A 45 g front camera, which gives off 1.5 W, is held by this bracket on the nose of a mower, in the rain. From a datum on the lid (x rearward, z up), the plastic ledge beneath it lies at z 14, with M3 screws coming up at (−351.5,±12) and an 8 mm cable tube between them at y 0. The camera's back is a plane at x −343 with M3 threads at y ±16, z 47, and a wall stands behind at x −339. A dropped carton may give 50 g of shock; 20,000 are made each year.

The ledge is level and the camera's back upright, so an L of sheet joins them with one bend. I stamp it from 2 mm aluminium 5052, which bends well and leads the camera's heat away, and anodise it against the rain.

At 50 g the camera pulls with 22 N, 31 mm above the foot. That is 680 Nmm. On the weakest section, 25.4 × 2 mm through the foot's holes, it gives 40 MPa, far below yield.

The upright fills x −343 to −341. That leaves 2 mm to the wall, enough for low M3 heads of 1.65 mm. The inside bend radius equals the thickness.

The foot is too thin for good threads, so its two 4.2 mm holes take pressed-in M3 nuts, and the screws come from below. An 8.2 mm hole between them passes the cable tube, with 0.1 mm to spare all round. Its edge lies 2.4 mm from the start of the bend, short of the usual 4 mm (twice the thickness), so bending would pull a hole in the flat blank out of round and use up that 0.1 mm. I therefore have this hole pierced after the bend; the upright stands 4.4 mm from its edge, clear of the punch. The width of 42 mm leaves 3.3 mm of metal outside the camera's screw holes.

The part in build123d (millimetres):

```python
"""Camera bracket."""

import math
from build123d import *

LEDGE_W = 14
POD_U = -360
POD_W = 47
DUCT_U, BRACKET_T, BRACKET_U = -351.5, 2, -343
FOOT_SCREW_U, FOOT_SCREW_Y, CAMERA_SCREW_Y = DUCT_U, 12, 16


def tan(degrees):
    return math.tan(math.radians(degrees))


def both(points):
    """Places on one side and their mirror images."""
    return [(x, s * y) for x, y in points for s in ((-1, 1) if y else (1,))]


def side_view(profile):
    """A polygon in the XZ plane; a third number in a point is the radius of that corner."""
    with BuildSketch(Plane.XZ) as s:
        Polygon(*(point[:2] for point in profile), align=None)
        for x, z, radius in (point for point in profile if any(point[2:])):
            fillet(s.vertices().sort_by_distance((x, z))[0], radius)
    return s.sketch


def turned(*profile):
    """A solid of revolution about Z through (radius, height) points."""
    with BuildPart() as p:
        revolve(side_view(profile), Axis.Z)
    return p.part


def peg(d, z0, z1, draft=0.0):
    """A round post or hole, d across at z0, that narrows toward z1 by the draft."""
    return turned((0, z0), (d / 2, z0), (d / 2 - abs(z1 - z0) * tan(draft), z1), (0, z1))


POD = Plane((POD_U, 0, POD_W), x_dir=(0, 1, 0), z_dir=(1, 0, 0))
BRACKET_WIDTH, BRACKET_TOE, BRACKET_TOP, BRACKET_HOLE, CLINCH_HOLE = 42, -358.5, POD_W + 7, 8.2, 4.2

with BuildPart() as p:
    with BuildSketch(Plane.XZ) as s:
        back = BRACKET_U + BRACKET_T
        Polygon((BRACKET_TOE, LEDGE_W), (back, LEDGE_W), (back, BRACKET_TOP), (BRACKET_U, BRACKET_TOP), (BRACKET_U, LEDGE_W + BRACKET_T),
                (BRACKET_TOE, LEDGE_W + BRACKET_T), align=None)
        fillet(s.vertices().sort_by_distance((back, LEDGE_W))[0], 2 * BRACKET_T)
        fillet(s.vertices().sort_by_distance((BRACKET_U, LEDGE_W + BRACKET_T))[0], BRACKET_T)
    extrude(amount=BRACKET_WIDTH / 2, both=True)
    add([POD * Pos(y, 0) * peg(3.4, 10, 30) for y in (-CAMERA_SCREW_Y, CAMERA_SCREW_Y)], mode=Mode.SUBTRACT)
    with Locations(both([(FOOT_SCREW_U, FOOT_SCREW_Y)])):
        add(peg(CLINCH_HOLE, LEDGE_W - 1, LEDGE_W + 3), mode=Mode.SUBTRACT)
    with Locations((DUCT_U, 0)):  # the cable tube's hole: pierce it after the bend, which would pull it out of round
        add(peg(BRACKET_HOLE, LEDGE_W - 1, LEDGE_W + 3), mode=Mode.SUBTRACT)

result = p.part
```
